- Job: the long wall of a gel tank that has a raised platform between two buffer wells. It joins the wells, holds buffer and supports the lid. People also carry the tank by its long sides.
- Datum: top of the well floors (z = 0), middle of the tank's length (x = 0).
- Well floors: from x = ±113 outward, reaching 6 mm beyond the wall's inner face.
- Risers: x = ±113 to ±121, up to z = 25. Platform: on the risers, z = 25 to 33.
- End walls: outer faces at x = ±193, where terminal ledges also join, z = 47 to 55.
- Lid: underside at z = 60, with up to 150 N on it.
- Gel tray: a lip 250 mm long, centred, passes out across the wall at z = 54 to 58 and must not slide lengthwise by more than a few millimetres.
- Buffer stands at z = 44. Any overflow must happen away from the ends.
- Bleach and detergent washing. 600 needed a year.

One panel of 6 mm cast acrylic, 386 × 60 mm, does all of this with two cut-outs. It is routed from sheet and cemented.

Below, an arch 226 mm long and 25 mm high follows the gap between the well floors up to the platform's underside. The space there is dry, so the opening costs no sealing and gives room for fingers.

Above, a notch 252 mm long takes the tray's lip with 1 mm at each end. It is 8 mm deep, so its floor at z = 52 is 2 mm under the lip and 8 mm over the buffer. That makes it the overflow, in the middle of the tank. Its 2 mm corner radii end just where the lip begins, so the lip doesn't ride on them.

The lid bears on the rim beyond x = ±126, directly above the well floors, so its load goes straight down.

CAD program (build123d, mm):

```python
"""Side wall, drawn lying flat: y is its height above the well floors' top, z its thickness.

TANK_H and the names in _Z are heights above the bench; WELL_Z is the well floors' top.
"""

from build123d import *

THICK = 8
SHEET = 6
ON_BASE = (Align.CENTER, Align.MIN)
TANK_H = 85
BODY_L, DECK_L = 386, 242  # over the end walls; the platform
FLOOR_Z, DECK_Z = 11, 52
WELL_Z, RIM_Z = FLOOR_Z + THICK, TANK_H - SHEET
ARCH_X = DECK_L / 2 - THICK
ARCH_R = 3
SEAT_L, SEAT_DEPTH = 252, 8  # takes the tray's lips, and is the tank's lowest overflow
SEAT_R = 2

with BuildPart() as wall:
    with BuildSketch():
        Rectangle(BODY_L, RIM_Z - WELL_Z, align=ON_BASE)
        RectangleRounded(2 * ARCH_X, 2 * (DECK_Z - THICK - WELL_Z), ARCH_R, mode=Mode.SUBTRACT)
        with Locations((0, RIM_Z - WELL_Z)):
            RectangleRounded(SEAT_L, 2 * SEAT_DEPTH, SEAT_R, mode=Mode.SUBTRACT)
    extrude(amount=SHEET)

result = wall.part
```
